- Upper half of the pod that carries a drone's motor at the end of a boom; 600 a year.
- Datum: where the motor's axis crosses the boom's axis; x outward, z up, mm.
- The boom is a tube of 48 outside and 46.4 inside, and ends at x -140.
- The motor, 86 in diameter and turning at its rim, stands on a face at z 19. It has four M4 threads on a 34 circle at 45°. A loose metal plate of 46 diameter backs the screws from below.
- Its three 3.6 leads come down at x -31.
- The end of its shaft, with a clip of 16 diameter, turns below that face, down to z 14.5.
- The propeller's hub stands on the motor at z 47, and its blades dip to about z 41.5.
- A lower half meets this one at z 0 and is glued to it.
- Thrust is up to 67 N and torque 2.6 N m, so the boom's end sees 9.7 N m of bending.
- Outdoors, with vibration.

At 600 a year a mould pays, and splitting the pod at the boom's axis lets each half draw straight out of it. I use PA6-GF30 for stiffness under a vibrating motor.

The motor's seat is 3 mm thick and runs into the outer wall at the front, so thrust spreads into the shell instead of bending a free disc. The recess round it is 89 mm, which clears the turning rim by 1.5 mm. A 10 mm hole passes the leads.

Toward the boom the shell becomes half of a 46.2 mm spigot, 60 mm long, with 0.2 mm on diameter for glue. With its partner it makes a tube of 1.4 mm wall. Its section modulus is about 2,100 mm³, so 9.7 N m gives only 4 to 5 MPa.

Two tapered pegs, at opposite corners, place the halves while the glue sets. Holes have a draft of 0.03, about 1.7°, and so have the walls from the motor's axis outward. Toward the boom the walls' draft fades to nothing, and there the half-round section draws by its own shape.

The model, in build123d:

```python
"""Nacelle top."""

import functools
import math
from build123d import *

FRAME_Z = 202  # height of the boom's axis on the drone
BOOM_X = 770
BOOM_SEAT_Z = 221
BOOM_D, BOOM_WALL, BOOM_END = 48, 0.8, 630
BOND = 0.2
SEAM = 0.05
DOWEL = (3, 8)
DOWEL_HOLE = 3.05
DOWEL_X = 600
DRAIN_D = 4
RIB = 2
NACELLE = [(BOOM_END - BOOM_X, 24, 24, 24, 2, 2), (-115, 24, 24, 24, 2, 2), (-88, 27, 24, 24, 2.4, 2), (-60, 36, 24, 22, 3.4, 2.3), (-30, 47, 23, 18, 5, 3.6), (0, 51.5, 22, 15.5, 6, 4.5),
           (20, 47, 22, 15.5, 6, 4.5), (35, 36.5, 22, 15.5, 6, 4.5), (44.5, 23.5, 22, 14, 6, 4), (48.5, 11, 22, 10, 6, 3), (49.2, 4, 21, 6, 6, 3)]
SPIGOT, NACELLE_WALL, DRAFT, NACELLE_FLOORS = 60, 1.4, 0.03, -14  # the last is the x ahead of which seat and ledge run into the wall
PEG, PEG_SLOT, PEG_BOSSES, NACELLE_PEGS, NACELLE_DRAIN_X = (2.5, 3.5), 0.6, (3.2, 5), [(-120, 20.8), (20, -33)], -105  # pegs of the upper half go into the lower, which drains at its lowest place
RECESS_D, SEAT_T, WELL_D, WELL_Z = 89, 3, 58, -32.5
MOUNT_PCD = 34
SEAT_BORE, PHASE_WAY = 20, (-31, 10)
COVER_D = 74
COVER_PCD = 66
PILOT_D = 2.3
BOSS = (6, 9)


def block(xs, ys, zs):
    return Solid.make_box(xs[1] - xs[0], ys[1] - ys[0], zs[1] - zs[0], Plane((xs[0], ys[0], zs[0])))


def rod(d, start, end):
    way = Vector(end) - Vector(start)
    return Solid.make_cylinder(d / 2, way.length, Plane(start, z_dir=way))


def post(d, x, y, z0, z1):
    return rod(d, (x, y, z0), (x, y, z1))


def polar(d, count, start=0):
    return [(d / 2 * math.cos(a), d / 2 * math.sin(a)) for a in (math.radians(start + 360 * k / count) for k in range(count))]


def half_section(points):
    """The sketch of a turned piece from (diameter, z) pairs."""
    return Face(Wire.make_polygon([(d / 2, 0, z) for d, z in points]))


def faired(rows, s):
    """The row at s on the cubic B-spline that the control rows span; it starts and ends on the first and last."""
    rows = [[2 * a - b for a, b in zip(*rows[:2])], *rows, [2 * a - b for a, b in zip(*rows[:-3:-1])]]
    k = max(min(int(s), len(rows) - 4), 0)
    t = s - k
    shares = ((1 - t) ** 3, 3 * t ** 3 - 6 * t * t + 4, -3 * t ** 3 + 3 * t * t + 3 * t + 1, t ** 3)
    return [sum(w * v for w, v in zip(shares, column)) / 6 for column in zip(*rows[k:k + 4])]


def spline(points, **ends):
    return Edge.make_spline(points, parameters=list(range(len(points) + ends.get("periodic", 0))), **ends)


def oval(way, half, high, power):
    """The point of a rounded section that lies in the direction way; power 2 is an ellipse, 6 nearly square."""
    reach = (abs(way[0]) ** power + abs(way[1]) ** power) ** (-1 / power)
    return half * reach * way[0], high * reach * way[1]


def nacelle_loft(side, wall):
    """The upper (1) or lower (-1) half, leaning in from the parting; with wall, the room in it."""
    sections, nose, last = [], NACELLE[-1][0], len(NACELLE) - 1 - bool(wall)
    for k in range(bool(wall), 32):
        x, half, *shape = faired(NACELLE, last * k / 31)
        if wall and x > 0:
            x, half = x * (1 - wall / nose), half * (1 - wall / nose)
        elif wall:
            half -= wall
        lean = DRAFT / nose * min(max(1 - x / NACELLE[1][0], 0), 1)
        points = [Vector(x - max(x, 0) * lean * z, y * (1 - lean * z), side * z) for y, z in (oval(way, half, shape[side < 0] - wall, shape[2 + (side < 0)]) for way in polar(2, 40)[:21])]
        sections.append(Wire([spline(points), Edge.make_line(points[-1], points[0])]))
    return Solid.make_loft(sections)


def drafted(d, x, y, z0, z1):
    """A post of diameter d at z0 that widens toward z1."""
    return Solid.make_cone(d / 2, d / 2 + DRAFT * abs(z1 - z0), abs(z1 - z0), Plane((x, y, z0), z_dir=(0, 0, z1 - z0)))


DOWEL_TOP = DOWEL[1] - BOOM_D / 2 + 0.1  # from the boom's axis; its other end lies just inside the boom's face


@functools.cache
def nacelle_bodies(side):
    """A half's outside with all that the cavity forms, and the room that the core fills."""
    end, spigot, seat = NACELLE[0][0], BOOM_D - 2 * BOOM_WALL - BOND, BOOM_SEAT_Z - FRAME_Z
    bore, bosses = spigot / 2 - NACELLE_WALL, polar(COVER_PCD, 3)
    d, face, back = (RECESS_D, seat, seat - SEAT_T) if side > 0 else (COVER_D + 0.6, seat + WELL_Z, seat + WELL_Z + RIB)
    with BuildPart() as outside:
        add(nacelle_loft(side, 0))
        revolve(Rot(0, 90, 0) * half_section([(0, end + 1), (spigot, end + 1), (spigot, end - SPIGOT + 1), (spigot - 1, end - SPIGOT), (0, end - SPIGOT)]), Axis.X)
        add(drafted(d, 0, 0, face, side * 30), mode=Mode.SUBTRACT)
        holes = [(SEAT_BORE, 0, 0), (PHASE_WAY[1], PHASE_WAY[0], 0), *[(4.5, *at) for at in polar(MOUNT_PCD, 4, 45)]] if side > 0 else [(WELL_D, 0, 0)]
        add([drafted(*hole, back - side * 0.5, face + side) for hole in holes], mode=Mode.SUBTRACT)
        if side < 0:
            add([post(PILOT_D, *at, face - 1, face + BOSS[1] + 0.5) for at in bosses], mode=Mode.SUBTRACT)
            add([post(DOWEL_HOLE, DOWEL_X - BOOM_X, 0, -30, DOWEL_TOP + 0.5), drafted(DRAIN_D, NACELLE_DRAIN_X, 0, -20, -30)], mode=Mode.SUBTRACT)
    with BuildPart() as room:
        add([nacelle_loft(side, NACELLE_WALL), rod(2 * bore, (end - SPIGOT - 5, 0, 0), (end + 12, 0, 0))])
        add([drafted(d + 2 * NACELLE_WALL, 0, 0, back, side * 30), Solid.extrude(Face(Wire.make_polygon([(x, -60, z) for x, z in ((NACELLE_FLOORS, back), (60, back), (60, side * 30), (NACELLE_FLOORS - 3, side * 30))])), (0, 120, 0))], mode=Mode.SUBTRACT)
        add([drafted(PEG_BOSSES[side < 0], *at, 0, side * 30) for at in NACELLE_PEGS], mode=Mode.SUBTRACT)
        if side < 0:
            add([*[drafted(BOSS[0], *at, face + BOSS[1], face) for at in bosses], drafted(BOSS[0], DOWEL_X - BOOM_X, 0, DOWEL_TOP, -30)], mode=Mode.SUBTRACT)
            add(drafted(PEG[0] - 0.1, *NACELLE_PEGS[0], -2 * PEG[1], 1))
            with BuildSketch(Plane.XY.offset(-2 * PEG[1])):  # the far peg has a slot, as the halves shrink differently
                with Locations(NACELLE_PEGS[1]):
                    SlotCenterToCenter(PEG_SLOT, PEG[0] - 0.1, rotation=math.degrees(math.atan2(*[b - a for a, b in zip(*NACELLE_PEGS)][::-1])))
            extrude(amount=2 * PEG[1] + 1, taper=-math.degrees(math.atan(DRAFT)))
    return outside.part, room.part


def nacelle_pegs(side):
    return [drafted(PEG[0], *at, -PEG[1], 1) for at in NACELLE_PEGS if side > 0]


side = 1

outside, room = nacelle_bodies(side)
with BuildPart() as half:
    add(outside)
    add(block((-210, 60), (-60, 60), sorted((side * SEAM, side * 40))), mode=Mode.INTERSECT)
    add(room, mode=Mode.SUBTRACT)
    for peg in nacelle_pegs(side):
        add(peg)

result = half.part
```
